- Eight of these carry a rover's rear tool hitch at a distance from the steel frame, through the wall of its plastic body.
- Datum: the frame post's face; z outward.
- Inner end: an M6 screw from the post, entering by 10 mm.
- Outer end: the hitch's nose plate at z = 47.5, held by an M6 screw that enters by 13 mm.
- In between, the piece passes an 18 mm hole in the plastic wall, which must not touch it. A soft foam sleeve with a 15.5 mm bore seals round it. The wall is HDPE, and the body is bolted to the frame at its floor, up to 310 mm below these holes.
- Worst load, with the hitch's actuator stalled: 500 N pull along z and 185 N across, acting 20 mm beyond the plate's inner face.
- Rain and mud on the outer half.
- 240 a year.

A plain round bar does this job, so it is sawn to 47.5 mm from 16 mm 6061 and tapped at both ends. Nothing is turned on the outside, which matters at 240 a year. Anodising protects the part that stands in the mud.

Sixteen millimetres fits the sealing at 20 °C: it leaves 1 mm all round in the 18 mm hole and stretches the 15.5 mm foam sleeve slightly, so the sleeve grips.

In hot sun that gap is too small. HDPE grows about 0.14 mm per metre and kelvin more than steel, so at 60 °C the highest holes have risen 310 mm × 0.00014 × 40 = 1.7 mm. In an 18 mm hole the wall then bears on the spacer, 0.7 mm past the gap, and the sleeve can leak on the other side. So the body's designer is asked for 22 mm holes and for a foam sleeve 26 mm outside, with the same bore. That makes the gap 3 mm, of which 1.3 mm is left at 60 °C. On the other side it opens to 4.7 mm, which the sleeve's 5 mm of foam still fills. The spacer stays a plain 16 mm bar.

It is also strong enough. Taken as a cantilever, 185 N × 67.5 mm gives 12.5 N m, and the section round an M6 thread sees about 32 MPa. The 500 N pull adds 3 MPa.

Each thread is 16 mm deep, longer than the 10 and 13 mm the screws enter, so neither can bottom out before it clamps. Solid metal remains between the two holes, so no water can run through into the body.

The part in FreeCAD (millimetres):

```python
"""Nose spacer."""

import FreeCAD as App
import Part
from FreeCAD import Vector

Z = Vector(0, 0, 1)
PITCH = {3: 0.5, 4: 0.7, 5: 0.8, 6: 1, 8: 1.25, 10: 1.5, 12: 1.75, 16: 2}
TUBE = 25
NEAR_Y = -345
NOSE_Y = -405
NOSE_SPACER_D, NOSE_SPACER_L = 16, NEAR_Y - TUBE / 2 - NOSE_Y


def tapped(at, along, size, depth):
    drilled = Part.makeCylinder((size - PITCH[size]) / 2, depth + 3 * PITCH[size], at, along)
    thread = Part.makeCylinder(size / 2, depth, at, along)
    return [drilled, thread]


NOSE_SPACER_HOLES = tapped(Vector(0, 0, 0), Z, 6, 16) + tapped(Vector(0, 0, NOSE_SPACER_L), Z * -1, 6, 16)

spacer = Part.makeCylinder(NOSE_SPACER_D / 2, NOSE_SPACER_L)
for hole in NOSE_SPACER_HOLES:
    spacer = spacer.cut(hole)

result = spacer.removeSplitter()
Part.show(result)
```
